A window robot carries water for its sprayer, and this is the lower part of the tank. Datum: robot centre, heights from the glass; on the window, -x points down. With its ABS lid, which adds about 21 ml, it must hold 50 ml. The joint with the lid is at 69 mm. Below it, a gear housing rises to 50.6 mm round x = -75 mm; beyond x = -109 mm there is room down to ribs at 24 mm. Two posts, 67 mm high, stand at (-56, -4.5) and (-95, -4.5) and take 2.9 mm screws. The sprayer's axis passes x = -130.5 mm at 39 mm and leans 20° toward the glass. It needs a seat 19 mm across and 4.5 mm deep, and its guard has two 2.2 mm screws at y = ±14.5 mm. It feeds by gravity. Plan for 60,000 a year, with no more than two slides in the mould.

Gravity feed wants the outlet at the end that hangs lowest, and the gear housing leaves depth only there. So the tank is a deep sump, 40 mm wide, with a shallow shelf 77 x 27 mm that runs back over the gears, 7.4 mm clear of them. The sump holds about 22 ml and the shelf 14 ml; with the lid that makes 57 ml.

It is moulded in ABS with 1.8 mm walls, which welds well to a lid of the same plastic. The sump's end wall leans square to the sprayer, so the seat has an even floor. The seat's side walls and the screw holes run along x instead, so that one slide forms them all. A 10 mm hole feeds the sprayer, and a notch lets its leads out. Two ears at the rim, 2 mm thick, rest on the posts.

The model, in CadQuery:

```python
"""Tank. The outlet's face and floor lean with the sprayer; its walls and screw holes run along X, the way of the mould's slide."""

import math
import cadquery as cq

WALL = 2
DRAFT = 1
RIB_DRAFT = 0.6
RIB_FILLET = WALL / 4  # inside corners
PLAY = 0.2  # between mouldings
SIDES = (1, -1)  # either side of the sprayer's axis, along Y
STRIP_X = -82.5
STRIP_Y = -23.5
CLEAR_D = 3.2
TANK_TOP_Z = 69
TANK_SHELF_Z = 58
TANK_FOOT_Z = 24
TANK_WALL = 1.8
TANK_L, TANK_W = 77, 27
SUMP_X, SUMP_L, SUMP_W = -128.5, 19.5, 40
TANK_SCREWS = [(-56, -4.5), (-95, -4.5)]
NOZZLE_TILT = 20  # toward the glass
NOZZLE_Z, OUTLET_X, OUTLET_SEAT_L, OUTLET_SEAT_D, OUTLET_D, OUTLET_BORE = 39, -130.5, 4.5, 19, 22.6, 10
HOLDER_L = 3.6
HOLDER_SQUEEZE = 0.4
GUARD_T = 2.2
GUARD_SCREW_Y = 14.5
GUARD_SCREW_L = 6.5


def tan(degrees):
    return math.tan(math.radians(degrees))


def pin(root, tip, d, draft=RIB_DRAFT):
    """A drafted boss or core pin, d across at its tip."""
    r = d / 2 + abs(tip - root) * tan(draft)
    return (
        cq.Workplane("XZ")
        .polyline([(0, root), (r, root), (d / 2, tip), (0, tip)])
        .close()
        .revolve(360, (0, 0), (0, 1))
    )


NOZZLE = cq.Plane(origin=(OUTLET_X, 0, NOZZLE_Z), xDir=(0, -1, 0), normal=(-1, 0, -tan(NOZZLE_TILT)))
INNERMOST = cq.selectors.DirectionMinMaxSelector(NOZZLE.zDir, False)
OUTERMOST = cq.selectors.DirectionMinMaxSelector(NOZZLE.zDir, True)
LOWEST = cq.selectors.DirectionMinMaxSelector(cq.Vector(0, 0, 1), False)
HOLDER_Z = (HOLDER_L - HOLDER_SQUEEZE) / 2 - OUTLET_SEAT_L


def on_nozzle(*point):
    return NOZZLE.toWorldCoords(point).toTuple()


GUARD_SCREW_AT = on_nozzle(0, GUARD_T / 2 * tan(NOZZLE_TILT), GUARD_T)  # under the heads


def beyond(offset, depth=200):
    """A large block square to the sprayer, from offset along its axis."""
    return cq.Workplane(NOZZLE).workplane(offset=offset).rect(300, 300).extrude(depth)


def tank_body(inset=0):
    """Sump and shelf as one solid, inset from the outside."""
    outline = cq.Sketch().rect(SUMP_L - 2 * inset, SUMP_W - 2 * inset).vertices().fillet(4 - inset)
    sump = (
        cq.Workplane("XY", origin=(SUMP_X + SUMP_L / 2, 0, TANK_TOP_Z))
        .placeSketch(outline)
        .extrude(TANK_FOOT_Z + inset - TANK_TOP_Z, taper=RIB_DRAFT)
        .cut(beyond(-OUTLET_SEAT_L - inset))  # it leans, square to the sprayer
    )
    if inset:
        sump = sump.faces(LOWEST + OUTERMOST).edges().fillet(inset / 2)
    shelf = (
        cq.Workplane("XY", origin=(STRIP_X, STRIP_Y, TANK_TOP_Z))
        .slot2D(TANK_L - 2 * inset, TANK_W - 2 * inset)
        .extrude(TANK_SHELF_Z + inset - TANK_TOP_Z, taper=RIB_DRAFT)
        .faces("<Z")
        .edges()
        .fillet(1.5 * TANK_WALL - inset)
    )
    return sump.union(shelf)


def lengthwise(y, z, root, tip, d):
    """A drafted boss or core pin along X."""
    return pin(root, tip, d, DRAFT).rotate((0, 0, 0), (0, 1, 0), 90).translate((0, y, z))


inside, outside = OUTLET_X + OUTLET_D / 2, OUTLET_X - OUTLET_D / 4
floor_z, middle_z = on_nozzle(0, 0, -OUTLET_SEAT_L)[2], on_nozzle(0, 0, HOLDER_Z)[2]
head_x, _, screw_z = GUARD_SCREW_AT

outlet = lengthwise(0, middle_z - PLAY, inside, outside, OUTLET_D)
for s in SIDES:
    outlet = outlet.union(lengthwise(s * GUARD_SCREW_Y, screw_z, inside, outside, 4.8))
rib = (
    cq.Workplane("YZ", origin=(inside, 0, screw_z))
    .rect(2 * GUARD_SCREW_Y, 3 + 2 * (inside - outside) * tan(RIB_DRAFT))
    .extrude(outside - inside, taper=RIB_DRAFT)
)
outlet = outlet.union(rib).cut(beyond(0))

socket = pin(0, -OUTLET_SEAT_L, OUTLET_SEAT_D).faces("<Z").edges().fillet(RIB_FILLET)
seat = (
    lengthwise(0, middle_z, outside, inside, OUTLET_SEAT_D - 0.2)
    .cut(beyond(-OUTLET_SEAT_L, -200))
    .faces(INNERMOST)
    .edges()
    .fillet(RIB_FILLET)
    .union(cq.Workplane(obj=socket.val().moved(NOZZLE.location)))
)

screw_tabs = (
    cq.Workplane("XY", origin=(0, 0, TANK_TOP_Z - WALL))
    .pushPoints([(x, y - 2) for x, y in TANK_SCREWS])
    .slot2D(12, 8, 90)
    .extrude(WALL)
)
screw_holes = (
    cq.Workplane("XY", origin=(0, 0, TANK_TOP_Z - WALL))
    .pushPoints(TANK_SCREWS)
    .circle(CLEAR_D / 2)
    .extrude(WALL)
)
notch = cq.Workplane(NOZZLE).center(0, OUTLET_D / 2).rect(3.4, 6).extrude(-WALL)  # for the atomiser's leads

tank = (
    tank_body()
    .union(screw_tabs)
    .union(outlet)
    .cut(tank_body(TANK_WALL))
    .cut(seat)
    .cut(lengthwise(0, floor_z, outside, inside, OUTLET_BORE))
    .cut(notch)
)
for s in SIDES:
    tank = tank.cut(lengthwise(s * GUARD_SCREW_Y, screw_z, outside, head_x + GUARD_SCREW_L + 0.6, 1.6))
tank = tank.cut(screw_holes)

result = tank
```
